A gearmotor swings a robot's climbing arms through this pinion. Measured from the gearhead's face, its 8 mm shaft has a 10 mm collar ending at 3.6 mm, a standard 3 mm key, and a support bearing whose inner ring begins at 24.6 mm. The motor's mounting plate surrounds the shaft up to 6 mm with a 16 mm hole. The driven gear has 44 teeth of module 1, lies from 12.6 to 22.6 mm and runs on an axis 32 mm away, between friction discs of 40 mm diameter. A slip clutch limits the pinion's torque to 10.5 Nm, at under 20 rpm, in grease. Yearly need: 200.

The centres leave 2 × 32 − 44 = 20 teeth. At 10.5 Nm the tooth force is 1,050 N. Over the gear's 10 mm face, with a form factor of 2.8, that is about 290 MPa at the root. I therefore use 16MnCr5, hobbed and case-hardened, with the bore ground to 8 mm afterwards.

The teeth run from 11.5 to 23.5 mm, about 1 mm past the gear at each end, so small errors in position cost no contact. Their tips pass the friction discs by 1 mm.

The rest is a plain hub of 14.5 mm, which turns in the plate's 16 mm hole with 0.75 mm all round. It is smaller than the 17.5 mm root circle, so the hob runs out freely. The pinion fills the whole length from the collar to the bearing's inner ring, which locates it endways without a screw. The keyway goes right through.

The model, in CadQuery:

```python
"""Pinion."""

from math import acos, cos, pi, radians, sin, tan
import cadquery as cq

KEY_DEPTHS = {3: (1.8, 1.4), 4: (2.5, 1.8)}  # DIN 6885: in the shaft, in the hub
BACKLASH = 0.08
SPUR_MODULE = 1
PINION_TEETH = 20
GEARHEAD_SHAFT = 8
PINION_SPAN = (3.6, 24.6)
PINION_TEETH_SPAN = (11.5, 23.5)


def involute(plane, module, teeth, backlash=BACKLASH, addendum=1, dedendum=1.25):
    """A 20 degree gear with a tooth on +x."""
    pitch_r, pressure = module * teeth / 2, radians(20)
    base_r, tip_r, root_r = pitch_r * cos(pressure), pitch_r + addendum * module, pitch_r - dedendum * module

    def roll(r):
        pressure_at_r = acos(min(base_r / r, 1))
        return tan(pressure_at_r) - pressure_at_r

    def at(r, way, n):
        half = (pi * module / 2 - backlash) / (2 * pitch_r) + roll(pitch_r) - roll(r)
        angle = 2 * pi * n / teeth + way * half
        return r * cos(angle), r * sin(angle)

    sketch = plane.moveTo(*at(root_r, -1, 0))
    for k in range(teeth):
        if k > 0:
            sketch = sketch.lineTo(*at(root_r, -1, k))
        sketch = (
            sketch.threePointArc(at(pitch_r, -1, k), at(tip_r, -1, k))
            .lineTo(*at(tip_r, 1, k))
            .threePointArc(at(pitch_r, 1, k), at(root_r, 1, k))
        )
    return sketch.close()


start, end = PINION_SPAN
teeth_start, teeth_end = PINION_TEETH_SPAN
lead_in = 0.3
key_width = 3
key_reach = GEARHEAD_SHAFT / 2 + KEY_DEPTHS[key_width][1]

teeth = involute(
    cq.Workplane("XY", origin=(0, 0, teeth_start)), SPUR_MODULE, PINION_TEETH
).extrude(teeth_end - teeth_start)

keyway = (
    cq.Workplane("XY", origin=(0, 0, start))
    .center(key_reach / 2, 0)
    .rect(key_reach, key_width + 0.04)
    .extrude(end - start)
)

gear = (
    cq.Workplane("XY", origin=(0, 0, start))
    .circle(14.5 / 2)
    .extrude(end - start)
    .edges("%CIRCLE")
    .chamfer(lead_in)
    .union(teeth)
    .faces(">Z")
    .workplane(origin=(0, 0, end))
    .hole(GEARHEAD_SHAFT)
    .faces("<Z or >Z")
    .edges(cq.selectors.RadiusNthSelector(0))
    .chamfer(lead_in)
    .cut(keyway)
)

result = gear
```
